Two parallel rods carry a breaker's control plugs 200 mm to the rear and back. Design the rod; we need 300 a year.

Distances run to the rear from the front face of the yoke that pushes the rods.
- Yoke: 0 to 8 mm, hole 12.2 mm, with room for a washer and nut in front.
- Guide tube: fixed, bore 16.4 mm, from 430 to 560 mm.
- Plug plate: 560 to 564 mm when drawn in, hole 12.2 mm. Behind it a guide pin with an M12 thread, 26 mm deep, clamps the plate.

The plate meets the tube's rear end when drawn in. At the other end of the 200 mm, something on the rod must meet the tube's front end. Plugs and plate weigh about 3 kg and then hang 200 mm behind the tubes. Pushing the plugs home takes 200 N on the pair.

The tube's bore asks for a 16 mm rod with 0.4 mm of play, so I use bright C45 bar as it comes and turn only the ends. Both are 12 mm with M12 threads. Their shoulders, at 8 and 560 mm, clamp yoke and plate square and set their distance without measuring.

The front end stands 17 mm out of the yoke for washer and nut. The rear end reaches 18 mm into the guide pin. The rod is 599 mm long.

A 5 mm cross hole at 227.5 mm takes a pin. The pin's rear side is then at 230 mm and meets the tube at 430 mm, after 200 mm.

With the plugs out, each rod carries 15 N on a 200 mm overhang and sags 15 x 200³/(3 x 206,000 x 3217) = 0.06 mm. The tube's play matters more. The rod is zinc plated.

CAD program (build123d, mm):

```python
"""Plug rod, along z to the rear. The yoke's front face is at z = 10, so every z is 10 more than the brief's distance."""

from math import dist
from build123d import *

def about(middle, width):
    return (middle - width / 2, middle + width / 2)


O = (0, 0)
PLUG_PLATE_Y = 570
PLUG_ROD_D = 16
PLUG_TRAVEL = 200
PLUG_ROD_ENDS = (-7, PLUG_PLATE_Y + 22)
GUIDE_TUBE = 130
YOKE_Y = (10, 18)
PLUG_STOP_Y = PLUG_PLATE_Y - GUIDE_TUBE - PLUG_TRAVEL - 2.5
CUT = Mode.SUBTRACT
WAYS = {"X": (1, 0, 0), "Y": (0, 1, 0), "Z": (0, 0, 1)}


def across(axis, start):
    return {"X": Plane.YZ.offset(start), "Y": Plane.XZ.offset(-start), "Z": Plane.XY.offset(start)}[axis]


def outline(points):
    """A face through corners (u, v) or (u, v, radius)."""
    if sum(a[0] * b[1] - b[0] * a[1] for a, b in zip(points, [*points[1:], points[0]])) < 0:
        points = points[::-1]
    with BuildSketch(mode=Mode.PRIVATE) as sketch:
        Polygon(*[p[:2] for p in points], align=None)
        for radius in sorted({p[2] for p in points if len(p) > 2}):
            fillet([v for v in sketch.vertices() if any(p[2:] == (radius,) and dist(p[:2], (v.X, v.Y)) < 1e-4 for p in points)], radius)
    return sketch.sketch


def plate(axis, span, shape, mode=Mode.ADD):
    """An outline or a sketch, extruded along the axis over span."""
    face = outline(shape) if isinstance(shape, list) else shape
    extrude(across(axis, min(span)) * face, abs(span[1] - span[0]), dir=WAYS[axis], mode=mode)


def rounds(axis, span, d, *centres, mode=Mode.ADD):
    with BuildSketch(mode=Mode.PRIVATE) as sketch:
        with Locations(*(centres or [O])):
            Circle(d / 2)
    plate(axis, span, sketch.sketch, mode)


def holes(axis, span, d, *centres):
    rounds(axis, span, d, *centres, mode=CUT)


def turned(profile, mode=Mode.ADD):
    """A profile of (r, z) or (r, z, radius), revolved about z."""
    revolve(Plane.XZ * outline(profile), Axis.Z, mode=mode)


def shaft(start, *steps, lead=0.5):
    """A stepped shaft along z with chamfered ends; each step is (diameter, where it ends)."""
    profile, z = [], start
    for d, end in steps:
        profile += [(d / 2, z), (d / 2, end)]
        z = end
    first, last = profile[0][0], profile[-1][0]
    turned([(0, start), (first - lead, start), (first, start + lead), *profile[1:-1], (last, z - lead), (last - lead, z), (0, z)])


with BuildPart() as piece:
    shaft(PLUG_ROD_ENDS[0], (12, YOKE_Y[1]), (PLUG_ROD_D, PLUG_PLATE_Y), (12, PLUG_ROD_ENDS[1]), lead=1)
    holes("X", about(0, PLUG_ROD_D), 5, (0, PLUG_STOP_Y))

result = piece.part
```
